The foot joins an aquarium filter's riser to its floor plate; water enters the riser through it. Set z = 0 on the port's seat, on the port's axis, with angles anticlockwise from x, seen from above.

**Port:** recess 30 mm wide; two ledges 3 mm thick round a 25.4 mm hole, their inner edges chamfered 0.6 mm above and below; keyways 74° wide at −18° and 162°. Posts at 19° to 37° and 199° to 217° stop a 90° clockwise turn. Their noses, at 26° and 206°, reach in to radius 11.9 mm from z −15.05, the glass, up to −12.05.

**Tubes:** the lower tube, rigid PVC, 27.1 mm outside, starts at z 2 and is never removed. A sliding tube inside it, 25.4 mm outside and 24 mm bore, comes to rest at z 2.

A 10 N knock acts 335 mm up. Aiming the riser twists it with 130 N mm; it must stay locked. 120,000 a year.

Rigid PVC is the choice because the lower tube is PVC, and solvent cement fuses the two. The foot is injection moulded, with two short slides that form the grooves over its ears.

A socket 7 mm deep takes the tube with 0.03 mm a side for cement. The 2 mm floor stops the sliding tube and leaves a 20 mm opening for water.

The knock is 3,350 N mm. Over about 27 mm, from an ear to the floor's far edge, that is some 125 N. Each ear is therefore 3 mm thick and 70° wide, with a 0.8 mm radius at its root. It has 0.4 mm of play under the ledge, so no stress stands in it.

Two spring tongues, 14 mm long and 1.8 mm thick, click behind the noses. I estimate that they hold 170 N mm when wet, above the 130 from aiming; this is to be tested.

CAD program (CadQuery, mm):

```python
"""Tube foot. The lower tube is cemented into its socket; the upper tube stops on its floor."""

from math import radians, sqrt, tan
import cadquery as cq

SEAT_DRAFT = 0.6
CORE_DRAFT = 0.5
PLAY, GLUE_GAP = 0.2, 0.03  # a side: between mouldings that move, and in a cemented seat
PORT_D = 30
LEDGE_T = 3
SPIGOT_D = 25
SPIGOT_WALL = 2.5
EAR_T, EAR_GAP, EAR_R = 3, 2 * PLAY, 0.8  # the ears, their room under the ledge and the radius at their roots
EAR_ARC = 70
EAR_AT = -18
LEAD = 0.6
TONGUE_L, TONGUE_W, TONGUE_T, SLIT = 14, 8.5, 1.8, 1.2  # two spring tongues click past noses on the stops
TONGUE_SKEW = 2.5  # degrees: each leans in at its leading edge, and is bent furthest just before it clicks
LOWER_D = 27.1
FLOOR_T, LAP = 2, 7  # the foot's floor and its cemented lap on the lower tube, whose rim stands just above the deck
FOOT_D = PORT_D - 2 * PLAY
EAR_TOP = -LEDGE_T - EAR_GAP
FOOT_Z = EAR_TOP - EAR_T


def lean(length, angle=SEAT_DRAFT):
    """What a drafted wall gains over a length."""
    return length * tan(radians(angle))


def drafted(section, length):
    """Reaches down from a section and narrows on all sides."""
    root = section.val()
    tip = root.offset2D(-lean(length, CORE_DRAFT))[0].translate(cq.Vector(0, 0, -length))
    return cq.Workplane(obj=cq.Solid.makeLoft([root, tip], True))


def bayonet():
    """Hangs under the foot's floor: a spigot with two ears, and two spring tongues between slits."""
    r = SPIGOT_D / 2
    neck_r = r - lean(-FOOT_Z)
    ear = (
        cq.Workplane("XZ")
        .moveTo(r - SPIGOT_WALL / 2, FOOT_Z)
        .lineTo(FOOT_D / 2 - LEAD, FOOT_Z)
        .lineTo(FOOT_D / 2, FOOT_Z + LEAD)
        .lineTo(FOOT_D / 2, EAR_TOP)
        .lineTo(neck_r + EAR_R, EAR_TOP)
        .tangentArcPoint((neck_r, EAR_TOP + EAR_R), relative=False)
        .lineTo(neck_r, 0)
        .lineTo(r - SPIGOT_WALL / 2, 0)
        .close()
        .revolve(EAR_ARC, (0, 0, 0), (0, 1, 0))
        .rotate((0, 0, 0), (0, 0, 1), EAR_AT - EAR_ARC / 2)
    )

    x, inner_r = TONGUE_W / 2, r - TONGUE_T
    heel = (-x, sqrt(r**2 - x**2))
    tongue = drafted(
        cq.Workplane()
        .moveTo(*heel)
        .threePointArc((0, r), (x, sqrt(r**2 - x**2)))
        .lineTo(x, sqrt(inner_r**2 - x**2))
        .threePointArc((0, inner_r), (-x, sqrt(inner_r**2 - x**2)))
        .close(),
        TONGUE_L,
    ).rotate((*heel, 0), (*heel, 1), -TONGUE_SKEW)

    # Half of the spigot, between the slits
    x, inner_r = TONGUE_W / 2 + SLIT, r - SPIGOT_WALL
    wall = drafted(
        cq.Workplane()
        .moveTo(x, -sqrt(r**2 - x**2))
        .threePointArc((r, 0), (x, sqrt(r**2 - x**2)))
        .lineTo(x, sqrt(inner_r**2 - x**2))
        .threePointArc((inner_r, 0), (x, -sqrt(inner_r**2 - x**2)))
        .close(),
        -FOOT_Z,
    )

    half = wall.union(ear).union(tongue)
    return half.union(half.rotate((0, 0, 0), (0, 0, 1), 180))


bore_r, seat_r, top = SPIGOT_D / 2 - SPIGOT_WALL, LOWER_D / 2 + GLUE_GAP, FLOOR_T + LAP
foot = (
    cq.Workplane("XZ")
    .polyline([(bore_r, 0), (FOOT_D / 2, 0), (FOOT_D / 2 - lean(top), top), (seat_r + lean(LAP), top),
               (seat_r, FLOOR_T), (bore_r + LEAD, FLOOR_T)])
    .close()
    .revolve(360, (0, 0, 0), (0, 1, 0))
    .union(bayonet())
)

# Round the roots of spigot and tongues
result = (
    foot.edges("%CIRCLE")
    .filter(lambda edge: abs(edge.Center().z) < 1e-4 and abs(edge.radius() - SPIGOT_D / 2) < PLAY)
    .fillet(EAR_R)
)
```
